The rear half of a handle's spindle: it carries the door cam. Distances run back from the door's front face.

- Its front end is cast into a zinc body, 14.8 mm round, from 2.5 in front to 8 behind. An O-ring groove in that body, root 12.3 mm, lies 1.8 to 4.2 behind.
- It runs in a 12.2 mm plastic bearing, 8.5 to 11.4 behind.
- A 1 mm snap ring for a groove of 11.5 mm root seats with its rear face 14.8 behind.
- A stop washer, 2.5 thick with an 8 mm square hole, ends 18.5 behind. Door cams 3 to 4 thick with the same hole follow, then a 1.6 mm washer and an M8 lock nut 8 mm high.
- The nut is tightened to 15 Nm; the spindle is turned with 5.5 Nm.
- It may reach 40 behind.
- Yearly need: 50,000.

At 15 Nm an M8 nut pulls about 9.4 kN, or 256 MPa in the thread, so the stud is bolt steel 23MnB4 hardened to class 8.8. Cold heading forms it with little waste; the thread and grooves are rolled, and it is zinc plated.

A 12 mm neck runs in the bearing and ends 16 mm back as a shoulder for the stop washer. The 7.9 mm square after it stops 0.2 mm short of the thinnest cam's outer face, so the nut always clamps the cam. The M8 end reaches 34 mm back, 1.9 mm past the nut on the thickest cam.

Inside the zinc, an 8 mm hexagon holds against turning and a 7.6 mm waist against pulling out. The waist lies under the O-ring groove, where it leaves the casting 2.35 mm of wall.

CAD program (CadQuery, mm):

```python
"""Cam stud. Z counts from the door's front face and points forward: places behind it are negative."""

import math

import cadquery as cq

WALL = 2.5
PLAY = 0.2  # running fits
BORE_D = 15
STOP_T = 2.5
JOURNAL_END = -8
LEAD_IN = 0.8
ORING_Z = -3
ORING_GROOVE = 2.4
ANCHOR_D, ANCHOR_WAIST, ANCHOR_AF, ANCHOR_Z = 9, 7.6, 8, ORING_Z + ORING_GROOVE / 2  # knurled below its waist (drawn plain), a hexagon above it
NECK_D = 12  # its end backs stop washer and door cam
DOOR_CAM_T, CAM_SEAT = (3, 4), -18.5  # thinnest and thickest door cam
SQUARE = 7.9
SQUARE_CORNERS = 10.8
SQUARE_Z = CAM_SEAT + STOP_T
STUD_Z = CAM_SEAT - min(DOOR_CAM_T) + PLAY  # the square ends short, so that the washer clamps the cam
STUD_D, STUD_PITCH, STUD_END = 8, 1.25, -34
BLANK_D = STUD_D - 0.65 * STUD_PITCH
CLIP_ROOT = 11.5
CLIP_GROOVE = 1.1
CLIP_LAND = 1.2
CLIP_Z = SQUARE_Z + CLIP_LAND


def level(z):
    return cq.Workplane("XY", origin=(0, 0, z))


def ring(outside, bore, height, z):
    return level(z).circle(outside / 2).circle(bore / 2).extrude(height)


stud = (
    level(JOURNAL_END)
    .circle(ANCHOR_D / 2)
    .extrude(WALL - JOURNAL_END)
    .union(level(SQUARE_Z).circle(NECK_D / 2).extrude(JOURNAL_END - SQUARE_Z))
    .faces("<Z or >Z")
    .edges()
    .chamfer(PLAY)
)
stud = stud.cut(
    level(ANCHOR_Z)
    .circle(NECK_D / 2)
    .polygon(6, ANCHOR_AF / math.cos(math.pi / 6))
    .extrude(WALL - ANCHOR_Z)
)

square = (
    level(STUD_Z)
    .rect(SQUARE, SQUARE)
    .extrude(SQUARE_Z - STUD_Z)
    .intersect(level(STUD_Z).circle(SQUARE_CORNERS / 2).extrude(SQUARE_Z - STUD_Z))
)
blank = level(STUD_Z - STUD_PITCH).circle(BLANK_D / 2).extrude(STUD_PITCH)
thread = (
    level(STUD_END)
    .circle(STUD_D / 2)
    .extrude(STUD_Z - STUD_PITCH - STUD_END)
    .faces("<Z")
    .edges()
    .chamfer(LEAD_IN)
)

result = (
    stud.union(square)
    .union(blank)
    .union(thread)
    .cut(ring(BORE_D, ANCHOR_WAIST, ORING_GROOVE, ORING_Z - ORING_GROOVE / 2))
    .cut(ring(BORE_D, CLIP_ROOT, CLIP_GROOVE, CLIP_Z))
)
```
